This is the lower half of a hopping toy frog's body, about 108 mm long and 43 mm wide. Positions are (x, z) in mm from the hip axis, x to the rear and z up, with y from the middle plane. Through its sides pass the thighs' 5.5 mm spigots round a shaft at (0, 0), a 2.5 mm rod at (5.0, -4.2) and the arms' 3.4 mm pegs at (-54.0, 1.9). Shaft, rod and pegs are laid in from above. Each arm's ball turns against the outside at y ±21.75, drawn up by an O-ring on its peg that bears inside at y ±17.6. It holds two cells, 10.5 × 15 mm, at (-10.5, -1.1), y ±13.8; an upright board, 22 mm wide and 0.8 thick, at x -59.5, down to z -5.5; a 15 mm speaker at (1.3, -13.1); and a tongue on 2 mm pegs at (-75.0, -5.1), y ±5. The back shell's 3.6 mm bosses meet it at x -64.5, y ±15.5 and x 12.5, y ±6.5, for 1.7 × 6 mm screws from below. A pale belly panel fills x -48 to -7. Each hip and the rod push with up to 5 N, and the frog gets dropped. 100,000 a year.

All that the shell houses arrives from above, so it is an open tub that one straight mould opening can form. I choose injection-moulded ABS with 1.1 mm walls, because it takes knocks and can be cemented to the panel and tongue.

The spigots, rod and pegs lie in round-bottomed notches that are open at the seam, so the shaft can drop in before the thighs go on. A saddle and an end stop hold the rear of each cell, two slotted posts take the board's edges, and a ring seats the speaker over seven 1.2 mm holes. The screws sit in 3.7 mm wells, which keeps their heads out of sight, and the back's bosses drop into shallow recesses above them. Six tabs rise 1.4 mm above the seam just inside the back's wall, so the two skins line up.

The belly is left open for a panel of another colour, which saves painting. The lines on the jaw are only 0.15 mm deep, so they strip from the cavity without a slide.

CAD program (CadQuery, mm):

```python
"""Lower shell. The hip axis lies at x 6.5, z 0.1."""

import math
import cadquery as cq


def polar(centre, radius, angle):
    return (centre[0] + radius * math.cos(math.radians(angle)), centre[1] + radius * math.sin(math.radians(angle)))


WALL = 1.1
DRAFT = 0.8  # degrees
LINE_WIDTH, LINE_DEPTH = 0.5, 0.25  # engraved panel lines
CLEAR_D = 1.9
BOSS_D = 3.6
WELL_D = 3.7
SPIGOT, UNDER_HEAD = 0.6, 1.0  # each screw boss stands in a recess of the well that it meets
ROD_D = 2.5
RUN_PLAY = 0.2
SEAT_PLAY = 0.08
TRUNK = [  # x, half width, height of the seam, height above it, depth below it, fullness above, fullness below
    (-82.2, 0, -4.8, 0, 0, 1.75, 1.9),
    (-80, 6.1, -4.2, 4.3, 5.1, 1.75, 1.9),
    (-74, 13, -2.6, 9.4, 8.2, 1.75, 1.9),
    (-63, 20, 0.5, 14.1, 9.7, 1.85, 1.9),
    (-53, 21.4, 2.9, 13.6, 12.5, 1.9, 1.9),
    (-43, 21.5, 4.5, 13.5, 16.3, 1.9, 1.9),
    (-31, 21.5, 5, 15.8, 20.2, 1.9, 2),
    (-15, 21.5, 3.8, 17.9, 22.4, 1.95, 2.1),
    (0, 21, 1.3, 16.9, 20.2, 2.05, 2.2),
    (13, 18.8, -1.1, 12.7, 14.6, 2.2, 2.25),
    (22, 12.4, -2.8, 6.2, 7.8, 2.3, 2.3),
    (26.3, 0, -3.5, 0, 0, 2.3, 2.3),
]
JAW_DISC = ((-62.6, 0.5), 2.3)
LOWER_LIP = [(-76.4, -8.2), (-70.5, -5.1), (-65, -2.1)]
JAW_LINE_DEPTH = 0.15  # the lower jaw's lines are so shallow that they strip from the cavity
MOUTH_CORNER, MOUTH_ANGLE = (-65.2, -1.1), 28.5
THROAT, THROAT_RADII = (-48.5, 0, -4), (8.4, 17, 8.9)
THROAT_LINE = [(-53.5, 10.8), (-50, 12.4), (-45.5, 11)]  # from below
JAW_LINE = [(-61.4, -1.6), (-61, -5), (-60.6, -8)]
PANEL = [(-41.5, -22), (-39.3, -1.2), (-3, -1.2), (-0.8, -22)]  # outline of the belly panel from the side
PANEL_CORNER = 4
LIP_TABS = (-38, -26, -15)
BODY_SCREWS = [(-58, 15.5), (19, 6.5)]
TONGUE_PEG = (-68.5, 5)
TONGUE_SEAT = -5
CELL_AT = (-4, 13.8, -1)
CELL_D = 10.5
CELL_LENGTH = 15
CELL_STOP = CELL_LENGTH / 2 + 0.8
BOARD_X, BOARD_Z, BOARD_SIZE = -53, 3.6, (22, 18, 0.8)
SPEAKER_AT = (7.8, -13)
SPEAKER_D = 15
GRILLE = (2.6, 6, 1.2)
HIP = (6.5, 0.1)
GUIDE = polar(HIP, 6.5, -40)
THIGH_SPIGOT = (5.5, -11.7)
SHOULDER = (-47.5, 2)
SHOULDER_Y = 24.2
BALL_FLAT = 2.45
PEG_D = 3.4
PEG_SEAT_Y = 17.6


def smooth(knots, values):
    """The natural cubic spline through values, as a function."""
    steps, bend = [b - a for a, b in zip(knots, knots[1:])], [0.0] * len(knots)
    for _ in range(40):
        for i in range(1, len(knots) - 1):
            kink = (values[i + 1] - values[i]) / steps[i] - (values[i] - values[i - 1]) / steps[i - 1]
            bend[i] = (6 * kink - steps[i - 1] * bend[i - 1] - steps[i] * bend[i + 1]) / (2 * (steps[i - 1] + steps[i]))

    def at(t):
        i = max(0, sum(k <= t for k in knots[:-1]) - 1)
        b = (t - knots[i]) / steps[i]
        a = 1 - b
        return a * values[i] + b * values[i + 1] + ((a**3 - a) * bend[i] + (b**3 - b) * bend[i + 1]) * steps[i] ** 2 / 6

    return at


def lines_of(rows):
    """The rows' columns as smooth curves over an angle that runs from 0 at one tip to pi at the other, and that angle for an x."""
    def angle(x):
        return math.acos(max(-1, min(1, 1 - 2 * (x - rows[0][0]) / (rows[-1][0] - rows[0][0]))))

    return angle, [smooth([angle(r[0]) for r in rows], [r[k] for r in rows]) for k in range(1, 7)]


def pod(rows, inset=0.0, sections=23, points=24, join=-90):
    """A smooth body with round ends, lofted along x through rows like TRUNK; inset gives the smaller one that lies so far under its skin."""
    angle, (width, mid, above, below, full_above, full_below) = lines_of(rows)
    centre, half, wires = (rows[0][0] + rows[-1][0]) / 2, (rows[-1][0] - rows[0][0]) / 2 - inset, []
    for i in range(sections):
        t = 0.07 + (math.pi - 0.14) * i / (sections - 1)
        x, less = centre - half * math.cos(t), inset * math.sin(t)

        def spot(a):
            top = (1 + math.tanh(3 * math.sin(a)) / math.tanh(3)) / 2
            high, n = top * above(t) + (1 - top) * below(t) - less, top * full_above(t) + (1 - top) * full_below(t)
            r = (abs(math.cos(a)) ** n + abs(math.sin(a)) ** n) ** (-1 / n)
            return cq.Vector(x, (width(t) - less) * r * math.cos(a), mid(angle(x)) + high * r * math.sin(a))

        first, step = math.radians(join), math.tau / points
        way = (spot(first + 0.01) - spot(first - 0.01)) * (step / 0.02)
        ring = [spot(first + k * step) for k in range(points)]
        edge = cq.Edge.makeSpline([*ring, ring[0]], tangents=[way, way], parameters=list(range(points + 1)), scale=False)
        wires.append(cq.Wire.assembleEdges([edge]))
    return cq.Workplane(obj=cq.Solid.makeLoft(wires))


def seam(x):
    angle, curves = lines_of(TRUNK)
    return curves[1](angle(x))


def posts(points, d, tip, root):
    """Round bosses or core pins along z that are d across at their tips and grow toward their roots."""
    length = abs(root - tip)
    post = cq.Solid.makeCone(d / 2, d / 2 + length * math.tan(math.radians(DRAFT)), length, cq.Vector(0, 0, tip), cq.Vector(0, 0, root - tip))
    return cq.Workplane("XY").pushPoints(points).eachpoint(lambda at: post.moved(at), True).combine()


def ribs(points, size, tip, root, draft=DRAFT):
    """The same with rectangular tips."""
    grow = 2 * abs(root - tip) * math.tan(math.radians(draft))
    rib = (
        cq.Workplane("XY", origin=(0, 0, tip))
        .rect(*size)
        .workplane(offset=root - tip)
        .rect(size[0] + grow, size[1] + grow)
        .loft(ruled=True)
        .val()
    )
    return cq.Workplane("XY").pushPoints(points).eachpoint(lambda at: rib.moved(at), True).combine()


def pins(points, d, z0, z1):
    """Straight round pins from z0 up to z1."""
    return cq.Workplane("XY", origin=(0, 0, z0)).pushPoints(points).circle(d / 2).extrude(z1 - z0)


def stroke(plane, points, width=LINE_WIDTH):
    """The outline that a graver sweeps along a smooth line, drawn on a workplane."""
    path = cq.Edge.makeSpline([cq.Vector(x, y, 0) for x, y in points])
    left, right = (
        [(path.positionAt(k / 6) + path.tangentAt(k / 6).cross(cq.Vector(0, 0, side * width / 2))).toTuple()[:2] for k in range(7)]
        for side in (1, -1)
    )
    return plane.spline(left).lineTo(*right[-1]).spline(right[-2::-1], includeCurrent=True).close()


def both_sides(points):
    return [(x, side * y) for x, y in points for side in (-1, 1)]


def trunk(inset=0.0):
    return pod(TRUNK, inset)


def under_seam():
    """All that lies below the seam and, at the mouth, below the lower lip."""
    front, rear = TRUNK[0][0], TRUNK[-1][0]
    line = [(x, seam(x)) for x in (front - 1 + (rear - front + 2) * k / 14 for k in range(15))]
    mouth = (
        cq.Workplane("XZ", origin=(0, 46, 0))
        .polyline([MOUTH_CORNER, (MOUTH_CORNER[0] + 0.5, 9), (-110, 9), polar(MOUTH_CORNER, 50, 180 + MOUTH_ANGLE)])
        .close()
        .extrude(92)
    )
    return (
        cq.Workplane("XZ", origin=(0, 45, 0))
        .moveTo(-100, line[0][1])
        .lineTo(*line[0])
        .spline(line[1:], includeCurrent=True)
        .lineTo(45, line[-1][1])
        .lineTo(45, -45)
        .lineTo(-100, -45)
        .close()
        .extrude(90)
        .cut(mouth)
    )


def panel_opening():
    (x0, z0), (x1, top), (x2, _), (x3, _) = PANEL
    return (
        cq.Workplane("XZ", origin=(0, 46, 0))
        .polyline([(x0 - 2.5, z0 - 24), (x1, top), (x2, top), (x3 + 2.5, z0 - 24)])
        .close()
        .extrude(92)
        .edges("|Y and >Z")
        .fillet(PANEL_CORNER)
    )


def throat(inset=0.0):
    a, b, c = (r - inset for r in THROAT_RADII)
    return pod([(THROAT[0] - a * math.cos(t), b * math.sin(t), THROAT[2], 0.6 * c * math.sin(t), c * math.sin(t), 2, 2.2) for t in (k * math.pi / 6 for k in range(7))], sections=11, points=16, join=90)


def cradle(at, d, top):
    """A round-bottomed notch across the body, open toward top."""
    (x, z), r = at, d / 2
    flare = r + 0.03 * (top - z)
    return (
        cq.Workplane("XZ", origin=(0, 40, 0))
        .moveTo(x - r, z)
        .threePointArc((x, z - r), (x + r, z))
        .lineTo(x + flare, top)
        .lineTo(x - flare, top)
        .close()
        .extrude(80)
    )


def board_guides(tip, root, floor):
    """Two slotted posts that take the board's edges."""
    half, thick = BOARD_SIZE[0] / 2, BOARD_SIZE[2]
    slot = ribs([(BOARD_X, 0)], (thick + 0.15, 2 * half + 0.2), floor, tip + 1, 0.6)
    return ribs(both_sides([(BOARD_X, half + 0.2)]), (thick + 2.2, 2), tip, root).cut(slot)


def cell_ribs(along, tip, root):
    """Saddles and end stops for both cells, at those distances from a cell's middle."""
    x, y, z = CELL_AT
    seats = (
        cq.Workplane("YZ", origin=(x - CELL_LENGTH / 2, 0, 0))
        .pushPoints([(-y, z), (y, z)])
        .circle(CELL_D / 2 + 0.05)
        .extrude(CELL_LENGTH)
    )
    return ribs(both_sides([(x + at, y + 2.2) for at in along]), (1, 9), z + tip, root).cut(seats)


def shoulder_lands():
    """The flats that the shoulder balls are drawn against."""
    (x, z), r, top = SHOULDER, 2.9, seam(SHOULDER[0]) - 0.7
    face_y = SHOULDER_Y - BALL_FLAT
    return (
        cq.Workplane("XZ", origin=(0, face_y, 0))
        .moveTo(x - r, z)
        .threePointArc((x, z - r), (x + r, z))
        .lineTo(x + r, top)
        .lineTo(x - r, top)
        .close()
        .extrude(face_y - 20)
        .mirror("XZ", union=True)
    )


def lip_y(x):
    """How far out the locating tabs stand: just inside the back shell's wall."""
    angle, curves = lines_of(TRUNK)
    return curves[0](angle(x + 0.5)) - WALL - 0.25


def make_room():
    """The hollow of the shell, less the bosses and ribs that stand in it."""
    centre, seat = (SPEAKER_AT[0], 0), SPEAKER_AT[1]
    speaker_ring = (
        posts([centre], SPEAKER_D + 2.1, seat + 1.6, -22)
        .cut(posts([centre], SPEAKER_D + 0.1, seat, 0))
        .cut(posts([centre], SPEAKER_D - 1.8, -23, 0))
    )
    peg_seats = ribs(both_sides([(SHOULDER[0], PEG_SEAT_Y + 2)]), (8, 4), 5, -10, 0.6).cut(
        ribs(both_sides([(SHOULDER[0], PEG_SEAT_Y + 3.1)]), (5.9, 4), -9, 6, 0.6)
    )
    room = trunk(WALL).union(throat(WALL)).cut(speaker_ring)
    for at in BODY_SCREWS:
        room = room.cut(posts(both_sides([at]), WELL_D + 1.9, seam(at[0]) - SPIGOT, -20))
    room = (
        room.cut(cell_ribs([5, CELL_STOP], -2, -20))
        .cut(board_guides(BOARD_Z - 2.6, -14, BOARD_Z - BOARD_SIZE[1] / 2))
        .cut(peg_seats)
        .cut(posts(both_sides([TONGUE_PEG]), 4, TONGUE_SEAT, -14))
    )
    return room.cut(ribs(both_sides([(x, lip_y(x) - 0.1) for x in LIP_TABS]), (1, 3.4), 8, -8))


def make_lower_shell():
    centre, seat = (SPEAKER_AT[0], 0), SPEAKER_AT[1]
    side = cq.Workplane("XZ", origin=(0, 40, 0))
    disc_at, disc_r = JAW_DISC
    jaw_lines = (
        cq.Workplane("XZ", origin=(0, 40, 0))
        .moveTo(*disc_at)
        .circle(disc_r + LINE_WIDTH / 2)
        .circle(disc_r - LINE_WIDTH / 2)
        .extrude(80)
        .union(stroke(cq.Workplane("XZ", origin=(0, 40, 0)), JAW_LINE).extrude(80))
        .union(stroke(side, LOWER_LIP).extrude(80))
        .cut(trunk(JAW_LINE_DEPTH))
    )
    throat_lines = (
        stroke(cq.Workplane("XY", origin=(0, 0, -14)), THROAT_LINE)
        .extrude(9)
        .mirror("XZ", union=True)
        .cut(throat(LINE_DEPTH))
    )
    shell = (
        trunk()
        .intersect(under_seam())
        .cut(jaw_lines)
        .union(throat().cut(throat_lines))
        .union(shoulder_lands())
        .cut(make_room())
        .cut(panel_opening())
    )
    for x in LIP_TABS:  # locate the back shell
        shell = shell.union(ribs(both_sides([(x, lip_y(x) - 0.8)]), (0.95, 1.6), seam(x) + 1.4, seam(x) - 1))
    for at in BODY_SCREWS:
        top = seam(at[0]) - 2 * SPIGOT
        shell = shell.cut(posts(both_sides([at]), WELL_D, top - UNDER_HEAD, -20))
        shell = shell.cut(posts(both_sides([at]), BOSS_D + 0.1, top, 6))
    grille = [centre, *(polar(centre, GRILLE[0], 30 + 360 * k / GRILLE[1]) for k in range(GRILLE[1]))]
    return (
        shell.cut(pins(both_sides(BODY_SCREWS), CLEAR_D, -8, 6))
        .cut(pins(both_sides([TONGUE_PEG]), 2 + SEAT_PLAY, TONGUE_SEAT - 2.9, 0))
        .cut(cradle(HIP, THIGH_SPIGOT[0] + RUN_PLAY, 5))
        .cut(cradle(GUIDE, ROD_D + SEAT_PLAY, 5))
        .cut(cradle(SHOULDER, PEG_D + RUN_PLAY, 9))
        .cut(pins(grille, GRILLE[2], -20, seat))
    )


result = make_lower_shell()
```
